At 2,800 rpm this part turns a hot plasma nozzle and joins it to a belt-driven rotor. Distances run forward from the rotor's flat face, in mm.

- Rotor: a spigot 43.96 across and 5 long, an O-ring 44 × 1.5 round its root, and six M4 threads on a 58 circle.
- A fixed guard with a 69.5 bore surrounds the joint up to 4 ahead of the face.
- A stainless barrel enters from behind. Its collar, 33 across and 3 long, faces forward at 49.5. The next 15 measure 30.07 and are to be gripped; the rest is 29.7, but for a waist of 24 from 66.5 to 80.5 that holds back the heat, and ends at 97.5.
- A 36 mm nozzle seats on the barrel's end, at an estimated 225 °C. It must not touch this part, and little heat may reach the rotor.
- A fixed sleeve, 28 across, stands inside from 12 to 41.
- Air at up to 3 bar inside; 0.65 A flows from barrel to rotor.
- 300 a year.

It must run true, conduct current and hold the barrel by its cool end only. I turn it from 6061-T6 and leave it bare, since anodising would insulate both joints.

A 44 mm bore centres it on the spigot. Behind that, a 46.4 mm recess, 2 mm deep, holds the O-ring. The 68 mm flange clears the guard by 0.75 mm all round. At 3 bar the joint is pushed apart by 0.3 × 1,690 mm² = 507 N, or 85 N for each of six screws, whose heads are sunk 4 mm.

The barrel is pressed into a 30 mm bore, 15 mm long, against a shoulder. Aluminium outgrows stainless there by about 0.0002 mm per kelvin, so the 0.07 mm press survives the heat. Ahead of it the bore opens to 32.5 mm, 1.4 mm clear of the barrel. The part ends at 97 mm, 0.5 mm short of the nozzle's seat.

Outside it tapers from 46 to 36 mm, the nozzle's diameter. That leaves a thin 1.75 mm wall at the front, which carries no load.

The part in build123d (millimetres):

```python
"""Nose. z = 0 is its front end and z runs backward: the rotor's flat face is at z = 97."""

from build123d import *

UP = (0, 0, 1)
STANDING = (Align.CENTER, Align.CENTER, Align.MIN)
CLEAR = {3: 3.4, 4: 4.5, 5: 5.5}  # clearance holes
COUNTERBORE = {4: (8, 4.4), 5: (10, 5.4)}  # diameter, depth
NOSE_FLANGE_D = 68
NOSE_FLANGE_T = 8
NOSE_PCD = 58
NOSE_SCREWS = 6
NOSE_SINK = 4
NOSE_L = 97
NOSE_D = 46
NECK_D = 36
NECK_L = 22
TAPER_L = 21
NOSE_FILLET = 5
PILOT_D = 44
PILOT_L = 5
NOSE_SEAL_D = 46.4
NOSE_SEAL_W = 2
NOZZLE_SEAM = 0.5
EDGE = 0.3
BARREL_D = 30
BARREL_L = 51
BARREL_COLLAR = (33, 3)
BARREL_GRIP = 15
NOSE_MOUTH = 32.5


def at(point, way=UP):
    """A place whose z axis points along way."""
    return Location(Plane(point, z_dir=way))


def bolt_circle(radius, count, first=0):
    return [Vector(radius, 0).rotate(Axis.Z, first + 360 * k / count) for k in range(count)]


def outline(points, plane=Plane.XY):
    with BuildSketch(plane) as sketch:
        with BuildLine():
            Polyline(*points, close=True)
        make_face()
    return sketch.sketch


def half_section(*points):
    """The half section of a turned piece, from (diameter, z) corners."""
    return outline([(d / 2, z) for d, z in points], Plane.XZ)


def chamfered(side, points):
    ends = [(points[0][0] - side, points[0][1]), *points, (points[-1][0] - side, points[-1][1])]
    profile = []
    for before, (d, z, *size), after in zip(ends, points, ends[2:]):
        legs = [Vector((other[0] - d) / 2, other[1] - z).normalized() * size[0] for other in (before, after)] if size else [Vector()]
        profile += [(d + 2 * leg.X, z + leg.Y) for leg in legs]
    return profile


def turned(*points):
    """An outer profile from (diameter, z) corners with z rising; a third number chamfers that corner."""
    return chamfered(1, points)


def bored(*points):
    """The same for a bore."""
    return chamfered(-1, points)


def wall_section(outside, inside):
    return half_section(*outside, *inside[::-1])


def drill(points, way, d, depth):
    """Flat-bottomed or through holes from the points, along way."""
    with Locations(*[at(p, way) for p in points]):
        Cylinder(d / 2, depth, align=STANDING, mode=Mode.SUBTRACT)


NOSE_HOLES = bolt_circle(NOSE_PCD / 2, NOSE_SCREWS)
NOSE_FLANGE_Z, NOSE_PILOT_Z, NOSE_ROOM, BARREL_SEAT_L = NOSE_L - NOSE_FLANGE_T, NOSE_L - PILOT_L - 0.5, BARREL_COLLAR[0] + 0.5, BARREL_L - BARREL_COLLAR[1]
NOSE_OUTSIDE = turned((NECK_D, 0, EDGE), (NECK_D, NECK_L), (NOSE_D, NECK_L + TAPER_L), (NOSE_D, NOSE_FLANGE_Z), (NOSE_FLANGE_D, NOSE_FLANGE_Z, 0.5), (NOSE_FLANGE_D, NOSE_L, EDGE))
NOSE_SHOULDER = BARREL_SEAT_L - NOZZLE_SEAM
NOSE_RELIEF = bored((NOSE_MOUTH, 0), (NOSE_MOUTH, NOSE_SHOULDER - BARREL_GRIP), (BARREL_D, NOSE_SHOULDER - BARREL_GRIP))
NOSE_INSIDE = bored((BARREL_D, 0), (BARREL_D, NOSE_SHOULDER, EDGE), (NOSE_ROOM, NOSE_SHOULDER),
                    (NOSE_ROOM, NOSE_PILOT_Z), (PILOT_D, NOSE_PILOT_Z), (PILOT_D, NOSE_L - NOSE_SEAL_W, EDGE), (NOSE_SEAL_D, NOSE_L - NOSE_SEAL_W), (NOSE_SEAL_D, NOSE_L, 0.5))

with BuildPart() as nose:
    revolve(wall_section(NOSE_OUTSIDE, NOSE_RELIEF + NOSE_INSIDE[1:]), Axis.Z)
    fillet(nose.edges().filter_by(GeomType.CIRCLE).filter_by_position(Axis.Z, NOSE_FLANGE_Z - 0.1, NOSE_FLANGE_Z + 0.1).sort_by(SortBy.RADIUS)[0], NOSE_FILLET)
    drill(NOSE_HOLES, UP, CLEAR[4], NOSE_L)
    drill(NOSE_HOLES, UP, COUNTERBORE[4][0], NOSE_FLANGE_Z + NOSE_SINK)

result = nose.part
```
